Upper shell of a plug-in mains supply, 529x100x41, sliding into a bay with smooth outer faces; 20,000 a year. Datum, mm: front edge x, centreline y (left positive), underside z.
- M3 board spacers, x/y: 35/29, 67/22, 59/-42, 125/42.5, 131.5/-26, 269/-39, 330/9, 413/26.5, 413/-16, 448/13, 488/42, 496.5/-39.5.
- M3 blocks, z30.6: x393.5 right, x226 left.
- Two 40x40x28 fans from x90.5, y±20.2, z0.8–40.8; air leaves behind.
- Front panel, passing on 100 N: M3 at 6/19 above, x6/z32 right.
- Lower shell, its left wall outermost: five hooks 7.5x2.8 from x35, pitch 115.5, sliding 7.5 forward; M3 at x130/290/470, z30 left, z7.5 right; 520/±40.7 below.
- Latch, right: 2.5 rivets x65/75, z13; tongue x10.5–16.5, z23.2–24.
- M4 stud 33.5/-24.5, head 5.9x0.6.
- Contact strip: ten clip pairs, x15.1/25.9, pitch 9.5.
- Connector 63.5 wide from x510, z19–40, the top open above it from x512; labels 159x63 from x180.

Nearly everything hangs on this shell, so it is one piece: 0.8 mm galvanised steel from a progressive die, which 20,000 a year pays for. It has a top, a full right wall, and on the left a flange inside the lower shell's wall, notched for the hooks.

The fans reach 40.8 mm and the sheet's underside is at 40.2, so the top has a window over them. Six tabs bent down from its edges hold the fans by their upper holes.

Screws sit in 0.6 mm deep countersinks. Where the shell takes a thread, a drawn collar makes it 1.8 mm long. The stud's head would leave only 0.2 mm of sheet, so it sits in a pressed dimple. Labels lie in a 0.5 mm recess, clear of the bay.

At the rear, two grilles bend down beside the connector and end in feet that screw to the lower shell. Their 5 mm hexagons leave 0.9 mm webs, just over the sheet's thickness.

The part in CadQuery (millimetres):

```python
"""Cover."""

import math
import cadquery as cq

CASE_L, CASE_W, CASE_H = 526, 100, 41
SHEET, BEND_R = 0.8, 0.8
BEND = BEND_R + SHEET  # room that a square bend takes
RELIEF_W, RELIEF = 1, BEND + 0.4
HALF, WALL = CASE_W / 2, CASE_W / 2 - SHEET
CEILING = CASE_H - SHEET
SIDE_L = 529  # the walls lead into the bay
STEP = 0.6
FLOOR = STEP + SHEET
RECESS, RECESS_X, RECESS_W = 0.5, (180, 339), 63  # for the labels
HOOK_X = [35 + 115.5 * i for i in range(5)]
HOOK_W, HOOK_REACH, HOOK_PLAY = 7.5, 2.8, 0.4
HOOK_FLANGE_X, HOOK_FLANGE_Z = 31, 25
GRILLE_Y = (34.2, 47.2)
GRILLE_FOOT = 10
VENT, VENT_PITCH, VENT_RIM = 5, 5.9, 1.6  # hexagons across flats
M3, M3_CLEAR, COLLAR_H = 3, 3.4, 1
FLUSH_D = 5.6
FLUSH_HOLE = 4.4
FILTER_SCREWS = [(35, 29), (67, 22), (59, -42)]
RECESS_SCREW = (330, 9)
PRIMARY_SCREWS = [(125, 42.5), (131.5, -26), (269, -39)]
OUTPUT_SCREWS = [(413, 26.5), (413, -16), (448, 13), (488, 42), (496.5, -39.5)]
BOARD_SCREWS = FILTER_SCREWS + PRIMARY_SCREWS + OUTPUT_SCREWS
PANEL_SCREW_X, PANEL_TOP_Y = 6, 19
PANEL_SIDE_Z = 32
SIDE_SCREW_X, HOOK_SCREW_Z, BASE_SCREW_Z = (130, 290, 470), 30, 7.5
FOOT_SCREW_X, NEAR_BLOCK_X, FAR_BLOCK_X = 520, 393.5, 226
STUD = (33.5, -24.5)
STUD_D = 4
DIMPLE_D, DIMPLE = 7, 0.6  # the sheet is too thin to sink the stud's head into
LEAF_Z = (4.5, 21.5)
TONGUE_X = 10.5
TONGUE_L = 6
TONGUE_Z = 24
RIVETS = [(65, 13), (75, 13)]
RIVET_HOLE = 2.6
RIVET_HEAD = 3.8
FOIL = 0.06
FINGER_PITCH = 4.75
FINGER_HALF = 5.4
FINGER_SLOT = (1, 4.8)
TOP_FINGERS, TOP_FINGERS_X = 19, 20.5
FAN = 40
FAN_T = 28
FAN_HOLES = 32
FAN_X, FAN_Y, FAN_Z = 90.5, (-20.2, 20.2), SHEET + FAN / 2
FAN_SCREW_Y = [y + s * FAN_HOLES / 2 for y in FAN_Y for s in (-1, 1)]
FAN_SCREW_Z = FAN_Z + FAN_HOLES / 2
FAN_TAB_Z = 32.8
FAN_TAB_R = 0.65
WINDOW_W, FAN_TABS = 81, [(-39.5, -32), (-9, 9), (32, 39.5)]
PLUG_W = 63.5
NOTCH_X = 512
BOARD_T = 1.6
SPACER_H = 4
BLOCK = (7, 8, 8)
BOARD_Z = CEILING - SPACER_H
PARTS_Z = BOARD_Z - BOARD_T
UP, DOWN, FRONT, REAR, NEAR, FAR = (0, 0, 1), (0, 0, -1), (-1, 0, 0), (1, 0, 0), (0, -1, 0), (0, 1, 0)
mid = lambda pair: (pair[0] + pair[1]) / 2
span = lambda pair: pair[1] - pair[0]
TOP_SCREWS = [((x, y, CASE_H), UP) for x, y in BOARD_SCREWS] + [((*RECESS_SCREW, CASE_H - RECESS), UP)]
PANEL_TO_COVER = [((PANEL_SCREW_X, PANEL_TOP_Y, CASE_H), UP), ((PANEL_SCREW_X, -HALF, PANEL_SIDE_Z), NEAR)]
BASE_TO_COVER = [((x, -HALF, BASE_SCREW_Z), NEAR) for x in SIDE_SCREW_X]
COVER_TO_BASE = [((x, HALF, HOOK_SCREW_Z), FAR) for x in SIDE_SCREW_X]
FEET_TO_BASE = [((FOOT_SCREW_X, s * mid(GRILLE_Y), STEP), DOWN) for s in (-1, 1)]
BLOCKS_AT = [(NEAR_BLOCK_X, -WALL), (FAR_BLOCK_X, WALL - SHEET)]
COVER_TO_BLOCKS = [((x, y + way[1] * SHEET, PARTS_Z - BLOCK[2] / 2), way) for (x, y), way in zip(BLOCKS_AT, (NEAR, FAR))]
FAN_COLLARS = [((FAN_X + FAN_T - SHEET, y, FAN_SCREW_Z), FRONT) for y in FAN_SCREW_Y]
RIVET_SEATS = [((x, -HALF, z), NEAR) for x, z in RIVETS]


def strip(section, points, r=BEND_R):
    """Section of sheet that is bent squarely at these points of its middle, to one inside radius."""
    points = [cq.Vector(*p) for p in points]
    half = lambda way: cq.Vector(-way.y, way.x) * (SHEET / 2)
    setback = r + SHEET / 2
    start = points[0] - half((points[1] - points[0]).normalized())
    section = section.moveTo(start.x, start.y)
    for run in (points, points[::-1]):  # up one side and back down the other
        ways = [(b - a).normalized() for a, b in zip(run, run[1:])]
        at = run[0] + half(ways[0])
        section = section.lineTo(at.x, at.y)
        for corner, a, b in zip(run[1:], ways, ways[1:]):
            leg = corner - a * setback + half(a)
            at = corner + b * setback + half(b)
            section = section.lineTo(leg.x, leg.y).tangentArcPoint((at.x, at.y), relative=False)
        at = run[-1] + half(ways[-1])
        section = section.lineTo(at.x, at.y)
    return section.close()


def plate(xs, ys, zs, r=0, along="|Z"):
    """A block between three pairs of coordinates, with its edges in one direction rounded."""
    block = cq.Workplane().box(span(xs), span(ys), span(zs), centered=False).translate((xs[0], ys[0], zs[0]))
    return block.edges(along).fillet(r) if r else block


def vents(ys, zs):
    """A honeycomb of holes, cut to this field of the rear; small remnants are left out."""
    row = VENT_PITCH * math.sin(math.radians(60))
    rows, columns = int(span(zs) / row), int(2 * span(ys) / VENT_PITCH) + 1
    holes = (
        cq.Workplane(cq.Plane((CASE_L, mid(ys), mid(zs)), UP, REAR))
        .pushPoints([((i - rows / 2) * row, (j - columns / 2) * VENT_PITCH / 2) for i in range(rows + 1) for j in range(i % 2, columns + 1, 2)])
        .polygon(6, VENT / math.cos(math.radians(30)))
        .extrude(-SHEET)
        .intersect(plate((CASE_L - SHEET, CASE_L), ys, zs))
    )
    return holes.solids().filter(lambda hole: hole.Volume() > VENT ** 2 / 5 * SHEET)


def countersink(body, seats, d=FLUSH_D, hole=FLUSH_HOLE):
    for at, way in seats:
        seat = cq.Workplane(cq.Plane(at, normal=way))
        body = body.copyWorkplane(seat).pushPoints([(0, 0)]).cskHole(hole, d, 90, SHEET)
    return body


def collar(body, seats):
    """A drawn and tapped M3 collar in the second sheet under each screw."""
    for at, way in seats:
        seat = cq.Workplane(cq.Plane(at, normal=way)).workplane(offset=-SHEET)
        body = body.union(seat.circle((M3 + SHEET) / 2).extrude(-SHEET - COLLAR_H))
        body = body.cut(seat.circle(M3 / 2).extrude(-SHEET - COLLAR_H))
    return body


def emboss(body, at, rim, h):
    """A flat-topped form, pressed down from the top at this place; its sides slope at 45 degrees from the rim."""
    form = cq.Workplane().placeSketch(rim).extrude(2 * h).faces("<Z").edges().chamfer(h)
    body = body.union(form.translate((*at, CEILING - h)))
    return body.cut(form.translate((*at, CASE_H - h)))


top, foot, rear = CASE_H - SHEET / 2, FLOOR + SHEET / 2, CASE_L - RELIEF
cover = strip(
    cq.Workplane("YZ"),
    [(-HALF + SHEET / 2, STEP), (-HALF + SHEET / 2, top), (WALL - SHEET / 2, top), (WALL - SHEET / 2, HOOK_FLANGE_Z)],
).extrude(rear)

# the wall's nose
cover = cover.union(plate((rear - 5, SIDE_L), (-HALF, -WALL), (STEP, CASE_H - RELIEF), 1, "|Y"))

# where the hook flange is left out
cover = cover.cut(plate((0, HOOK_FLANGE_X), (WALL - RELIEF, HALF), (0, CASE_H)))
hook_y = (HALF - HOOK_REACH - HOOK_PLAY, HALF)
for x in HOOK_X:
    cover = cover.cut(plate((x + HOOK_W - HOOK_PLAY, x + 2 * HOOK_W + HOOK_PLAY), hook_y, (0, CASE_H)))

# seats into which the base's hooks slide
for x in HOOK_X:
    cover = cover.cut(plate((x - HOOK_PLAY, x + HOOK_W), hook_y, (CASE_H - BEND - HOOK_PLAY, CASE_H)))
cover = cover.union(plate((0, HOOK_FLANGE_X - RELIEF_W), (0, HALF), (CEILING, CASE_H), 0.5))

# fan window and connector notch
cover = cover.cut(plate((FAN_X - 0.4, FAN_X + FAN_T + 0.4), (-WINDOW_W / 2, WINDOW_W / 2), (CEILING, CASE_H)))
for a, b in FAN_TABS:
    cover = cover.cut(plate((FAN_X - RELIEF, FAN_X + FAN_T + RELIEF), (a - RELIEF_W, b + RELIEF_W), (CEILING, CASE_H), 0.4))
cover = cover.cut(plate((NOTCH_X, SIDE_L), (-PLUG_W / 2, PLUG_W / 2), (CEILING, CASE_H), 0.5))

for a, b in FAN_TABS:
    for face, s in ((FAN_X, -1), (FAN_X + FAN_T, 1)):
        tab = strip(
            cq.Workplane("XZ", origin=(0, b, 0)),
            [(face + s * RELIEF, top), (face + s * SHEET / 2, top), (face + s * SHEET / 2, FAN_TAB_Z)],
            FAN_TAB_R,
        )
        cover = cover.union(tab.extrude(b - a))
cover = cover.edges("|X").filter(lambda e: abs(e.Center().z - FAN_TAB_Z) < 0.1).fillet(3)
cover = (
    cover.copyWorkplane(cq.Workplane("YZ", origin=(FAN_X, 0, FAN_SCREW_Z)))
    .pushPoints([(y, 0) for y in FAN_SCREW_Y])
    .hole(M3_CLEAR, SHEET)
)

# rear grilles
for y in (GRILLE_Y[1], -GRILLE_Y[0]):
    grille = strip(
        cq.Workplane("XZ", origin=(0, y, 0)),
        [(rear, top), (CASE_L - SHEET / 2, top), (CASE_L - SHEET / 2, foot), (CASE_L - GRILLE_FOOT, foot)],
    )
    cover = cover.union(grille.extrude(span(GRILLE_Y)))

# the tongue's slot
cover = cover.cut(plate((TONGUE_X - 0.5, TONGUE_X + TONGUE_L + 0.5), (-HALF, -WALL), (LEAF_Z[1], TONGUE_Z + 0.4), 0.4, "|Y"))

recess_rim = cq.Sketch().rect(span(RECESS_X) + 2 * RECESS, RECESS_W + 2 * RECESS).vertices().fillet(2 + RECESS)
cover = emboss(cover, (mid(RECESS_X), 0), recess_rim, RECESS)
cover = countersink(cover, RIVET_SEATS, RIVET_HEAD, RIVET_HOLE)
cover = emboss(cover, STUD, cq.Sketch().circle(DIMPLE_D / 2 + DIMPLE), DIMPLE)
cover = cover.copyWorkplane(cq.Workplane(origin=(*STUD, CASE_H))).pushPoints([(0, 0)]).hole(STUD_D)
cover = countersink(cover, TOP_SCREWS + PANEL_TO_COVER + BASE_TO_COVER + COVER_TO_BLOCKS)
cover = collar(cover, COVER_TO_BASE + FAN_COLLARS + FEET_TO_BASE)

finger_slots = (
    cq.Workplane(origin=(TOP_FINGERS_X, 0, CEILING))
    .rarray(2 * FINGER_HALF + FOIL, 2 * FINGER_PITCH, 2, (TOP_FINGERS + 1) // 2)
    .box(*FINGER_SLOT, SHEET, centered=(True, True, False))
    .edges("|Z")
    .fillet(0.1)
)
cover = cover.cut(finger_slots)

vent_half = span(GRILLE_Y) / 2 - VENT_RIM
for s in (-1, 1):
    y = s * mid(GRILLE_Y)
    cover = cover.cut(vents((y - vent_half, y + vent_half), (FLOOR + BEND + VENT_RIM, CASE_H - BEND - VENT_RIM)))

result = cover
```
